Design the shaft of a 750 W servo motor. All z positions run rearward from its mounting face.

- Output: 19 h6, to z -35; key 6 x 22 centred at z -22; M5 thread in the end.
- Lip seal for a 20 mm shaft, z -3 to 2.
- Front bearing 20 x 12 from z 3.5, fixed both ways. The shaft enters it from the rear.
- Rotor stack: bore 24, z 19.5 to 55.5, with a tab 3.9 wide that reaches 1.3 into the bore. A pressed ring, bore 20, follows to z 61.5.
- Brake hub: bore 17, z 62 to 72.5, key 5 x 10. The brake's bore is 20, up to z 97.5.
- Rear bearing 15 x 9 from z 98.
- Encoder hub: bore 8, 3.8 deep, on a 0.3 shim, held by a central M4 screw.
- 392 N across at z -17.5, 147 N along, 8.36 N m, 6,000 rpm.
- 20,000 a year.

Everything from the rotor stack back slides on from the rear, so the diameters fall from a 27.5 mm collar at z 17.5: 23.97, 20.03, 17.03, 16.8, 15.01 and 7.99 mm. The shaft is turned from C45 bar, which can be hardened where the seal runs, and the seats are ground.

The seal's track is 19.9 mm, so the 20 mm bearing passes over it without scratching it. A circlip and a 25 mm shoulder hold that bearing. The circlip groove, 19 mm across, is the weak section: 392 x 21 / 673 = 12 MPa in bending before the notch, which C45 carries easily.

The stack's seat ends at z 55.3, 0.2 mm short of the stack, so the pressed ring clamps the sheets and not a shoulder. At the rear the stub's shoulder stands 0.2 mm proud of the bearing, so the encoder's shim rests on the shaft alone.

The part in build123d (millimetres):

```python
"""Shaft."""

from build123d import *

ON_Z0 = (Align.CENTER, Align.CENTER, Align.MIN)
LEAD_IN = 0.5
OUTPUT_D, OUTPUT_L = 19, 35
FRONT_BEARING = (20, 42, 12)  # 6004
FRONT_BEARING_Z = 3.5
STACK_Z = 19.5
ROTOR_BORE = 24
BALANCE_RING = (20, 45, 6)  # bore, outside, thickness: it makes the inertia up to 1.6 kg cm2
JOURNAL_OVER, PRESS = 0.01, 0.03  # k5 under the bearings; ring and brake hub
SEAL_TRACK_D, SEAL_TRACK_Z = 19.9, -3  # within the seal's 20 h11, DIN 3760; the bearing passes over it without touching
SHAFT_CLIP_GROOVE = 19
SHAFT_CLIP_SLOT = 1.3
ABUTMENT_D, COLLAR_D, COLLAR_Z = 25, 27.5, 17.5
CORE_SEAT_D, CORE_SEAT_END = 23.97, 55.3
CORE_KEYWAY = (4, 1.5, COLLAR_Z)  # width, depth, z of its round end
HUB_Z, HUB_L, HUB_BORE = 62, 10.5, 17
WAIST_D = 16.8
REAR_BEARING = (15, 32, 9)  # 6002
REAR_BEARING_Z = 98
STUB_D, STUB_Z, SHAFT_END_Z = 7.99, 107.2, 111
OUTPUT_KEY = (6, 22, 3.5, -22)  # DIN 6885 A: width, length, depth in the shaft, z of the middle
HUB_KEY = (5, 10, 3, HUB_Z + HUB_L / 2)
KEY_TIGHT = 0.02  # P9
END_THREAD_DEPTH = 10


def lathed(points):
    """The half section through points (diameter, z), ready to revolve."""
    with BuildSketch(Plane.XZ, mode=Mode.PRIVATE) as section:
        Polygon(*[(d / 2, z) for d, z in points], align=None)
    return section.sketch


def cored(points):
    """The half section between the axis and a line through points (diameter, z)."""
    return lathed([(0, points[0][1]), *points, (0, points[-1][1])])


SHIM_Z = FRONT_BEARING_Z + FRONT_BEARING[2]


def top(y):
    """A plane at height y over the shaft's axis: its x is the shaft's, its y points to the output end."""
    return Plane((0, y, 0), x_dir=(1, 0, 0), z_dir=(0, 1, 0))


def shaft_steps():
    """Each diameter from the seal's track rearward, and the z where it ends."""
    return [(SEAL_TRACK_D, FRONT_BEARING_Z - SHAFT_CLIP_SLOT / 2), (FRONT_BEARING[0] + JOURNAL_OVER, SHIM_Z), (ABUTMENT_D, COLLAR_Z), (COLLAR_D, STACK_Z),
            (CORE_SEAT_D, CORE_SEAT_END), (BALANCE_RING[0] + PRESS, HUB_Z), (HUB_BORE + PRESS, HUB_Z + HUB_L + 1), (WAIST_D, REAR_BEARING_Z),
            (REAR_BEARING[0] + JOURNAL_OVER, STUB_Z), (STUB_D, SHAFT_END_Z)]


def shaft_outline():
    """(diameter, z) from the output end to the encoder's stub, with a lead-in on every seat but the front bearing's, which starts square at the circlip groove."""
    steps, c = shaft_steps(), LEAD_IN
    points = [(OUTPUT_D - 2 * c, -OUTPUT_L), (OUTPUT_D, c - OUTPUT_L), (OUTPUT_D, SEAL_TRACK_Z - 1.5), (steps[0][0], SEAL_TRACK_Z)]
    for (d, z), (after, _) in zip(steps, steps[1:] + [(0, 0)]):
        if d in (COLLAR_D, WAIST_D) or after > d:
            points += [(d, z), (after, z)]
        elif d - after < 2 * c:
            points += [(d, z - c), (after, z)]
        else:
            points += [(d, z - c), (d - 2 * c, z), (after, z)]
    return points[:-1]


with BuildPart() as shaft:
    revolve(cored(shaft_outline()), Axis.Z)
    revolve(lathed([(SHAFT_CLIP_GROOVE, FRONT_BEARING_Z - SHAFT_CLIP_SLOT), (COLLAR_D, FRONT_BEARING_Z - SHAFT_CLIP_SLOT), (COLLAR_D, FRONT_BEARING_Z),
                    (SHAFT_CLIP_GROOVE, FRONT_BEARING_Z)]), Axis.Z, mode=Mode.SUBTRACT)
    for d, (width, length, depth, z) in ((OUTPUT_D, OUTPUT_KEY), (HUB_BORE, HUB_KEY)):
        with BuildSketch(top(d / 2 - depth)):
            with Locations((0, -z)):
                SlotOverall(length, width - KEY_TIGHT, rotation=90)
        extrude(amount=depth + 1, mode=Mode.SUBTRACT)
    width, depth, start = CORE_KEYWAY
    with BuildSketch(top(ROTOR_BORE / 2 - depth)):
        with Locations((0, -(start + CORE_SEAT_END + width) / 2)):
            SlotOverall(CORE_SEAT_END + width - start, width, rotation=90)
    extrude(amount=5, mode=Mode.SUBTRACT)
    with Locations((0, 0, -OUTPUT_L)):
        Cylinder(5 / 2, END_THREAD_DEPTH, align=ON_Z0, mode=Mode.SUBTRACT)  # M5
    with Locations((0, 0, SHAFT_END_Z)):
        Hole(4 / 2, END_THREAD_DEPTH)  # M4

result = shaft.part
```
